- Job: give two M5 screws a thread inside the lower end of a hollow case post, so that two lower rails can be pulled against it at right angles.
- Datum: the post's lower end and its inner vertical edge.
- The post's hollow begins 4 mm behind both inner faces and is 26 mm across, with the outer corner cut off. It is open at the bottom.
- Both screw axes lie 22 mm up, each 16 mm from the edge, so they cross.
- The screws are 25 mm long and first pass 14 mm of tenon and the 4 mm post wall.
- The case's 20 tenons slide in hollows with the same inner corner.
- Load: 135 N across the joint, a quarter of a 55 kg unit, plus the pull of the tightened screws.
- Four per unit, 40 units a year. Dry indoor use.

The post's wall is 4 mm thick, which would give an M5 screw only five turns. This plug gives each screw 25 - 14 - 4 = 7 mm of thread, 1.4 times its diameter.

It is sawn from the 6063-T6 extrusion of the tenons, then drilled, tapped and anodised, so it needs no die of its own. The section is 25.7 mm across in a 26 mm hollow. It slides in from below, and the screws draw it against the two inner walls.

The plug is 38 mm long. With its lower end flush with the post's, the threads stand 22 mm up, in line with the holes. Both screws lie in one plane, so their length matters: a tip stops 7 mm inside the plug, and the other screw's flank begins at 12 - 2.5 = 9.5 mm. The core holes run on and meet.

CAD program (build123d, mm):

```python
"""Post plug."""

from build123d import *

BOTTOM, TOP = 50, 254
RAIL = 39
SILL = 38  # height of the lower rails
RAIL_Z, SILL_Z = TOP - RAIL, BOTTOM + SILL
HOLLOW_IN, HOLLOW_OUT, HOLLOW_KNEE, HOLLOW_ROUND = 4, 30, 16, 1  # the hollow of the sections, from their inner corner
TENON_L = 14
TENON_PLAY = 0.3
TENON_BOLT = 16
PITCH = {2: 0.4, 3: 0.5, 4: 0.7, 5: 0.8, 8: 1.25}
DOWN = (Align.CENTER, Align.CENTER, Align.MAX)
PX = (1, 0, 0)
PY = (0, 1, 0)
PZ = (0, 0, 1)


def at(x, y, z, way=PZ, across=None):
    """A place whose z axis points along way."""
    return Location(Plane((x, y, z), x_dir=across or (PY if way[0] else PX), z_dir=way))


def drill(screws, d, depth, frame=Location()):
    """Holes under the screws, to a depth below their heads; frame is where the piece stands."""
    with Locations(*[frame.inverse() * screw for screw in screws]):
        Cylinder(d / 2, depth, align=DOWN, mode=Mode.SUBTRACT)


def tap(screws, m, length, frame=Location()):
    """Blind threads for screws of that length, with the core hole running on."""
    drill(screws, m, length + 1.5 * PITCH[m], frame)
    drill(screws, m - PITCH[m], length + 3 * PITCH[m], frame)


AS_TOP_RAIL, AS_SILL = Pos(0, 0, RAIL_Z) * Rot(90, 0, 0), Pos(0, 0, SILL_Z) * Rot(-90, 0, 0)
LEG_A, LEG_B = Pos(-TENON_L / 2, 0) * Rot(0, 0, 90), Pos(0, -TENON_L / 2)
CORNER_TENONS = [(LEG_A * AS_TOP_RAIL, -1), (LEG_B * AS_TOP_RAIL, 1), (Pos(0, 0, RAIL_Z - TENON_L / 2), -1), (LEG_A * AS_SILL, 1), (LEG_B * AS_SILL, -1)]
CORNER_BOLTS = [tenon * at(TENON_BOLT, TENON_BOLT, end * TENON_L / 2, (0, 0, end)) for tenon, end in CORNER_TENONS]


def hollow_section(play=0):
    """The hollow of rails and posts; with play, the section that slides in it."""
    far, knee = HOLLOW_OUT - play, HOLLOW_KNEE - play / 2
    with BuildSketch(mode=Mode.PRIVATE) as section:
        Polygon((HOLLOW_IN, HOLLOW_IN), (far, HOLLOW_IN), (far, knee), (knee, far), (HOLLOW_IN, far), align=None)
        fillet(section.vertices(), HOLLOW_ROUND + play)
    return section.sketch


def corner_threads(bolts, frame):
    """Threads for the tenon screws; their core holes meet."""
    tap(bolts, 5, 25, frame)
    core, depth = 5 - PITCH[5], TENON_L + TENON_BOLT + 3
    drill(bolts, core, depth, frame)
    with Locations(*[frame.inverse() * bolt * Pos(0, 0, -depth) for bolt in bolts]):
        Cone(0, core / 2, 0.3 * core, align=DOWN, mode=Mode.SUBTRACT)


with BuildPart() as plug:
    extrude(hollow_section(TENON_PLAY), SILL)
    corner_threads(CORNER_BOLTS[3:], Pos(0, 0, BOTTOM))

result = plug.part
```
